- Loose stand for an 11 kg robot arm that carries 3 kg. It sits on any table, unbolted, and must not tip with the arm at rest.
- Tipping moment of arm and payload, with levers taken from the middle of the arm's foot: about 37 N m, in any direction.
- Arm's foot: Ø128, four M6 screws on Ø110, two Ø5 × 10 dowels on the same circle at 0° and 180°, half their length in the stand.
- Four levelling feet, pads Ø42, with M5 studs that enter 5.4 mm from below.
- A carrying handle at the back edge: two M4 × 20 screws from below, 110 mm apart, with 10 mm of thread in the handle.
- Space on the table: 460 × 460 mm. Stand with its feet and handle: 15 kg at most.
- 3,000 a year.

Weight and width both work against tipping, so the plate is steel and nearly fills its space. At 400 × 400 × 10 mm it weighs 12.6 kg. The feet stand 187 mm from the centre lines, and their pads reach 416 mm overall.

Arm, payload and plate then resist (11 + 3 + 12.6) × 9.81 × 0.187 = 49 N m against 37. A 300 mm plate with its feet at 137 would weigh 7 kg and resist only 28.

Laser cutting suits a flat outline. The holes are drilled, tapped and reamed in a jig. At 10 mm thick the plate gives the arm's M6 screws full threads right through, and the handle's screws the length they need. The M5 holes for the feet stop short of the top, so the surface stays closed there. The dowel holes are reamed to the full Ø5 for 5 mm, and their Ø4.8 drilling goes down to 7 mm. If it ended at 5 mm too, there would be no room for the reamer's lead: the holes would stay tight at the floor and the dowels could stand too high. The drill's point still stops 1.5 mm short of the underside.

Both edges have a 0.5 mm chamfer for the hands that carry it, and powder coating keeps off rust.

CAD program (FreeCAD, mm):

```python
"""Base plate."""

import math
import FreeCAD as App
import Part
from FreeCAD import Vector

PLATE = 400
PLATE_T = 10
PLATE_CORNER = 2
PLATE_CHAMFER = 0.5  # breaks both cut edges
PAD_AT = 187
PAD_THREAD = 5
PAD_STUD = 5.4
HANDLE_SPAN = 110
HANDLE_Y = 178
PITCH = {2: 0.4, 2.5: 0.45, 3: 0.5, 4: 0.7, 5: 0.8, 6: 1, 10: 0.75, 12: 1, 16: 1.5, 17: 1}  # M10 to M17 are fine threads
CLEARANCE = {2: 2.4, 2.5: 2.9, 3: 3.4, 4: 4.5, 5: 5.5, 6: 6.6}
FOOT_PCD = 110
FOOT_PINS = 55
FOOT_PIN_D = 5
DOWEL_L = 10


def polar(r, angle):
    return r * math.cos(math.radians(angle)), r * math.sin(math.radians(angle))


def spaced(count):
    return [180 / count + 360 * k / count for k in range(count)]


def circle_of(pcd, angles):
    """Places on a bolt circle."""
    return [polar(pcd / 2, a) for a in angles]


def through_holes(places, d):
    return [Part.makeCylinder(d / 2, PLATE_T + 2, Vector(x, y, -1)) for x, y in places]


def blind_holes(places, z, d, depth, core_d, run_out, facing=1):
    """Like holes into a face at z that looks up (1) or down (-1), each drilled deeper by run_out at its core diameter."""
    into = Vector(0, 0, -facing)
    solids = []
    for x, y in places:
        start = Vector(x, y, z)
        drilled = Part.makeCylinder(core_d / 2, depth + run_out, start, into)
        solids.append(drilled.fuse(Part.makeCylinder(d / 2, depth, start, into)))
    return solids


PADS = [(x * PAD_AT, y * PAD_AT) for x in (-1, 1) for y in (-1, 1)]


def plate_holes():
    foot = through_holes(circle_of(FOOT_PCD, spaced(4)), 6)
    pins = blind_holes(circle_of(2 * FOOT_PINS, (0, 180)), PLATE_T, FOOT_PIN_D, DOWEL_L / 2,
                       FOOT_PIN_D - 0.2, run_out=2)  # room for the reamer's lead
    pads = blind_holes(PADS, 0, PAD_THREAD, PAD_STUD + 1.2,
                       PAD_THREAD - PITCH[PAD_THREAD], run_out=1.2, facing=-1)
    handle = through_holes([(x * HANDLE_SPAN / 2, HANDLE_Y) for x in (-1, 1)], CLEARANCE[4])
    return foot + pins + pads + handle


plate = Part.makeBox(PLATE, PLATE, PLATE_T, Vector(-PLATE / 2, -PLATE / 2, 0))
plate = plate.makeFillet(PLATE_CORNER, [e for e in plate.Edges if e.BoundBox.ZLength > PLATE_T / 2])
plate = plate.makeChamfer(PLATE_CHAMFER, [e for e in plate.Edges if e.BoundBox.ZLength < 0.01])
plate = plate.cut(plate_holes())

result = plate
Part.show(result)
```
